- Carries an instrument's two power supplies, so that they come out as one unit. 200 a year.
- Datum: centre of the 24 V supply; x right, y rearward, in mm.
- 24 V supply: 215 x 115, 660 g, M4 threads at (±75, ±25), 5 deep.
- 6 V supply: 78 x 51, 200 g, centred at x 200; M3 threads at x 172.5 and 227.5, y 0. A screw that enters more than 2 mm can touch live parts.
- Below lies a thick base plate with 10 mm holes under all six of those threads, and M4 threads at x -144 and 276, y -15 and 41.
- A sheet-metal cover stands over both supplies. Its feet reach from x -150 to 282, and it shares those four M4 threads.
- The base plate has air openings 100 long in y: 36 wide at x 134, 16 wide at x -120. Keep them open.

The 6 V supply decides the thickness. With a stock M3 x 4 screw, 2.28 mm of plate leaves 1.72 mm to enter, under 2 mm; in 1.5 mm sheet the same screw would reach 2.5 mm. The margin is thin: a screw 0.24 mm over length, as its standard allows, in sheet 0.1 mm under size would enter 2.06 mm. So before the 6 V supply goes on, put both screws through the plate and measure them: neither may stand out more than 1.9 mm. The M4 x 6 screws of the other supply enter 3.7 mm of their 5.

A flat, laser-cut aluminium sheet is enough for 0.86 kg lying on a base plate, and it spreads the supplies' heat. The screw heads hang below it in the base plate's 10 mm holes, so the sheet lies flat.

It measures 432 x 130 mm, as long as the cover with its feet. Four 4.5 mm holes at the ends take the cover's screws, so undoing those frees cover, plate and supplies together.

Two slots repeat the air openings below. The wide one lies between the supplies, the narrow one beside the larger.

The part in CadQuery (millimetres):

```python
"""Supply plate. Bears both supplies. It shares their cover's four screws, and comes out with them through the rear.
The brief's datum, the centre of the 24 V supply, lies at SUPPLY_AT; z = 0 is the plate's underside."""

import cadquery as cq

SUPPLY_AT = (560, 555)
LAMP_SUPPLY_AT = (760, 555)
SHROUD = (425, 827, 488, 618)
SHROUD_FOOT = 15
SHROUD_SCREWS = [(x, y) for x in (SHROUD[0] - 9, SHROUD[1] + 9) for y in (540, 596)]
SUPPLY_PLATE_T, SUPPLY_AIR = 2.28, [((36, 100), (694, SUPPLY_AT[1])), ((16, 100), (440, SUPPLY_AT[1]))]  # the air ways under the cover: size, place
SUPPLY_SCREWS = [(x, y) for x in (-75, 75) for y in (-25, 25)]
LAMP_SUPPLY_SCREWS = [(-27.5, 0), (27.5, 0)]


def around(centre, points):
    return [(centre[0] + x, centre[1] + y) for x, y in points]


MAIN_SUPPLY_HOLES, LAMP_SUPPLY_HOLES = around(SUPPLY_AT, SUPPLY_SCREWS), around(LAMP_SUPPLY_AT, LAMP_SUPPLY_SCREWS)

x0, x1, y0, y1 = SHROUD
(window_size, window_at), (slot_size, slot_at) = SUPPLY_AIR

window = (
    cq.Workplane("XY", origin=(*window_at, 0))
    .box(*window_size, SUPPLY_PLATE_T, centered=(True, True, False))
    .edges("|Z")
    .fillet(8)
)

plate = (
    cq.Workplane("XY", origin=((x0 + x1) / 2, (y0 + y1) / 2, 0))
    .box(x1 - x0 + 2 * SHROUD_FOOT, y1 - y0, SUPPLY_PLATE_T, centered=(True, True, False))
    .edges("|Z")
    .fillet(3)
    .cut(window)
    .faces(">Z")
    .workplane(origin=(0, 0, 0))
    .pushPoints([slot_at])
    .slot2D(slot_size[1], slot_size[0], 90)
    .cutThruAll()
    .faces(">Z")
    .workplane(origin=(0, 0, 0))
    .pushPoints(SHROUD_SCREWS + MAIN_SUPPLY_HOLES)
    .hole(4.5)
    .faces(">Z")
    .workplane(origin=(0, 0, 0))
    .pushPoints(LAMP_SUPPLY_HOLES)
    .hole(3.4)
)

result = plate
```
